In a robot's upper arm, everything below a twisting joint hangs on this section.

Datum: twist axis at the drive's output face; distances run down the arm, in mm.

- At 0: output face 54 across, six M5 on a 45.5 circle, centring boss 16 × 2. Around it the fixed upper tube, 90 outside, also ends at 0.
- At 90: the next tube begins, 90 outside. Its spigot, 83.9 across, 18 long and bored 70 right through, reaches back into this part, with four radial M4 threads at 81, spaced 90° and each 15° round from the nearest M5.
- The arm must look like one smooth 90 mm tube.
- Load: 20 kg held 632 beyond the datum with the arm level, 124 N m; twist 97 N m, ±90°.
- Water must not collect inside. The arm also rises overhead, to 170° from hanging.
- 80 a year, the same for both arms.

Everything here is round about one axis, so it is turned and bored from 7075-T6, and the holes are drilled in a jig.

It is a cup: a 6 mm end wall on the drive and a 3 mm tube wall around an 84 mm bore. The six M5 screws are driven from inside, through the open end, before the next tube goes in. Only the middle 54 mm of the end face touches the output. The rest is set back 0.5 mm, so it turns past the fixed tube without rubbing.

The tube's section modulus is about 17,300 mm³, so 124 N m gives 7 MPa in the full wall. That leaves plenty for the screw holes and for four 5.2 mm drain holes. The spigot's screws are countersunk and lie flush. Where the bore meets the spigot they share 97 / 0.042 = 2.3 kN of twist, 580 N each.

The drain holes lie against the end wall. With the arm overhead that wall is the floor, at 6, and holes centred at 17 would begin at 14.4: water would stand 8.4 mm deep, about 45 ml, over the M5 screws. So all four are centred at 8.5, where they cut 0.1 into the floor. The centre hole is blind for the same reason: the boss fills only 2 of the wall's 6 mm, so a hole right through would leave a pocket 4 mm deep that keeps 0.8 ml. Bored just 2.5 deep from the drive's side, it clears the boss and leaves the floor closed. At 170° the floor leans by 10°, and midway between two holes about 2 mm, 0.4 ml, can stand at its low edge, clear of the screws, until the tube twists or the arm is lowered. With the arm level, up to 7 mm can still lie behind the spigot's rim until the tube twists a hole under it or the arm is lowered.

CAD program (FreeCAD, mm):

```python
"""Yaw tube. The twist axis stands at x = 37, y = 0 and the drive's output face lies at z = -173; -z runs down the arm."""

import math
import FreeCAD as App
import Part
from FreeCAD import Vector

Z = Vector(0, 0, 1)
PILOT = 0.1  # spigots that only locate
LEAD = 0.4  # lead-in chamfer
CLEAR = {4: 4.5, 5: 5.5}
SUNK_HEAD = 8.96  # M4 countersunk


def eased(corners):
    """A half section (r, z) from corners (d, z) or (d, z, chamfer)."""
    points, out = [Vector(c[0] / 2, 0, c[1]) for c in corners], []
    for k, corner in enumerate(corners):
        here, others = points[k], (points[k - 1], points[(k + 1) % len(points)])
        out += [here + (p - here).normalize() * corner[2] for p in others] if len(corner) > 2 else [here]
    return out


def turned(corners):
    """A solid of revolution about z."""
    points = eased(corners)
    return Part.Face(Part.makePolygon(points + points[:1])).revolve(Vector(0, 0, 0), Z, 360)


def outward(angle):
    """The direction away from the twist axis at an angle in degrees."""
    return Vector(math.cos(math.radians(angle)), math.sin(math.radians(angle)), 0)


BOSS_D, BOSS_H = 16, 2  # pilot on the output face
FLANGE, OUTPUT_PCD, COUNT = 54, 45.5, 6

ARM_OUT, ARM_D, ARM_BORE = 37, 90, 84
YAW_Z = -173
SEAM_Z = -263
SPIGOT = 18
YAW_GRIP = 6
SEAM_GRIP = (ARM_D - ARM_BORE) / 2 - 0.6


def yaw_tube_section():
    return [
        (BOSS_D + PILOT, YAW_Z, 0.3),
        (FLANGE, YAW_Z),
        (FLANGE, YAW_Z - 0.5),
        (ARM_D, YAW_Z - 0.5, 0.3),
        (ARM_D, SEAM_Z, 0.3),
        (ARM_BORE, SEAM_Z, LEAD),
        (ARM_BORE, YAW_Z - YAW_GRIP),
        (0, YAW_Z - YAW_GRIP),
        (0, YAW_Z - BOSS_H - 0.5),
        (BOSS_D + PILOT, YAW_Z - BOSS_H - 0.5),
    ]


tube = turned(yaw_tube_section()).translated(Vector(ARM_OUT, 0, 0))
cuts = []

# clearance holes for the screws into the output flange
for k in range(COUNT):
    base = Vector(ARM_OUT, 0, YAW_Z - YAW_GRIP - 1) + outward((k + 0.5) * 360 / COUNT) * (OUTPUT_PCD / 2)
    cuts.append(Part.makeCylinder(CLEAR[5] / 2, YAW_GRIP + 2, base))

# four countersunk screws through the tube's wall into the spigot inside it
seat = turned([
    (0, -SEAM_GRIP - 1.51),
    (CLEAR[4], -SEAM_GRIP - 1.51),
    (CLEAR[4], (CLEAR[4] - SUNK_HEAD) / 2),
    (SUNK_HEAD + 1, 0.5),
    (SUNK_HEAD + 1, 0.6),
    (0, 0.6),
])
for k in range(4):
    out = outward(45 + 90 * k)
    place = App.Placement(Vector(ARM_OUT, 0, SEAM_Z + SPIGOT / 2) + out * (ARM_D / 2 - 0.3), App.Rotation(Z, out))
    cuts.append(seat.transformed(place.toMatrix()))

# drains, 0.1 into the end wall, which is the floor when the arm is overhead
for turn in (-135, -45, 45, 135):
    out = outward(turn)
    cuts.append(Part.makeCylinder(5.2 / 2, 12, Vector(ARM_OUT, 0, YAW_Z - YAW_GRIP - 2.5) + out * 36, out))

result = tube.cut(cuts)
Part.show(result)
```
